Please design the upper deck inside a field robot's body, for its control electronics (under 0.5 kg).

Datum: body centre, x forward, mm. It rests on four posts at (±153, ±144) with M5 threads in their ends. Door and rear wall stand at x = ±163, side panels at y = ±154. A fan on the door passes through the deck's level, back to x = 126 at its screws' ends and out to y = ±60; it swings away with the door.

On top go:
- control board: M3 standoffs, 92 x 72, centred at (42, 0);
- computer: M2.5 standoffs, 58 x 49, at (-55, -72);
- converter: M4 at (-70, 45) and (-70, 103);
- USB hub: M4 at (29, -102) and (115, -102).

Leads rise at (-122, 0), (22, ±64) and (62, ±64) in grommets for 20 mm holes. The fan blows in below, yet the computer above needs its air. We build one, and fit it out on the bench.

Air is the difficulty: a closed plate would keep the fan's stream below and let the computer cook above. So I cut eight windows wherever no screw or grommet needs metal, one of them right under the computer. Together they open about 240 cm², more than twice the area of a 120 mm circle.

The sheet is 5052, 1.5 mm thick, laser-cut to 325 x 307 mm, which leaves 0.5 mm to the walls. A notch in the front edge, back to x = 122 and 172 mm wide, gives the fan 4 mm behind its screws' ends and room at its sides.

The electronics are fitted on the bench, but later they're serviced from above only. M4 nuts and the standoffs are therefore pressed into drilled holes; the laser cuts the rest. Four 5.5 mm holes take the posts' screws, and five of 20 mm the grommets. The windows have 6 mm corners, so that no crack starts there.

CAD program (build123d, mm):

```python
"""Shelf."""

from build123d import *

CLEAR = {2.5: 2.9, 3: 3.4, 4: 4.5, 5: 5.5}
CLINCH_HOLE = 5.4
STANDOFF_HOLE = 4.2
GROMMET_HOLE = 20
BAR = 20
AXLE_X = 153
HALF_W = 154
SHEET = 1.5
CORNER_R = 3
FACE_X = AXLE_X + BAR / 2
POST_Y = HALF_W - BAR / 2
PANEL_GAP = 0.5
SHELF_GROMMETS = [(-122, 0), (22, -64), (22, 64), (62, -64), (62, 64)]
SHELF_NOTCH, SHELF_WINDOWS = (122, 86), [((-78, 0), (56, 60)), ((-58, -126), (130, 26)), ((-58, 126), (130, 26)), ((72, 117), (90, 44)),
                                        ((42, 0), (70, 52)), ((-55, -72), (42, 34)), ((-122, 68), (44, 60)), ((-20, 72), (40, 56))]  # middle and size
CONTROL_X = 42
CONTROL_PITCH = (92, 72)
COMPUTER_AT, COMPUTER_PITCH, CONVERTER_AT, CONVERTER_PITCH = (-55, -72), (58, 49), (-70, 74), 58
HUB_AT = (72, -102)
HUB_PITCH = 86
CUT, SIDES = Mode.SUBTRACT, (-1, 1)


def pierce(pattern):
    """Round holes in the open sketch, from {diameter: centres}."""
    for d, centres in pattern.items():
        with Locations(*centres):
            Circle(d / 2, mode=CUT)


def grid(pitch, middle=(0, 0)):
    return [(middle[0] + sx * pitch[0] / 2, middle[1] + sy * pitch[1] / 2) for sx in SIDES for sy in SIDES]


CONTROL_POSTS, COMPUTER_POSTS = grid(CONTROL_PITCH, (CONTROL_X, 0)), grid(COMPUTER_PITCH, COMPUTER_AT)
CONVERTER_SCREWS = [(CONVERTER_AT[0], CONVERTER_AT[1] + s * CONVERTER_PITCH / 2) for s in SIDES]
HUB_SCREWS = [(HUB_AT[0] + s * HUB_PITCH / 2, HUB_AT[1]) for s in SIDES]
SHELF_CLINCH = CONVERTER_SCREWS + HUB_SCREWS

with BuildPart() as shelf:
    with BuildSketch():
        RectangleRounded(2 * (FACE_X - PANEL_GAP), 2 * (HALF_W - PANEL_GAP), CORNER_R)
        with Locations((FACE_X, 0)):
            RectangleRounded(2 * (FACE_X - SHELF_NOTCH[0]), 2 * SHELF_NOTCH[1], 2 * CORNER_R, mode=CUT)
        for middle, size in SHELF_WINDOWS:  # they let the fan's air up to the computer
            with Locations(middle):
                RectangleRounded(*size, 2 * CORNER_R, mode=CUT)
        pierce({CLEAR[5]: grid((2 * AXLE_X, 2 * POST_Y)), STANDOFF_HOLE: CONTROL_POSTS + COMPUTER_POSTS, CLINCH_HOLE: SHELF_CLINCH, GROMMET_HOLE: SHELF_GROMMETS})
    extrude(amount=SHEET)

result = shelf.part
```
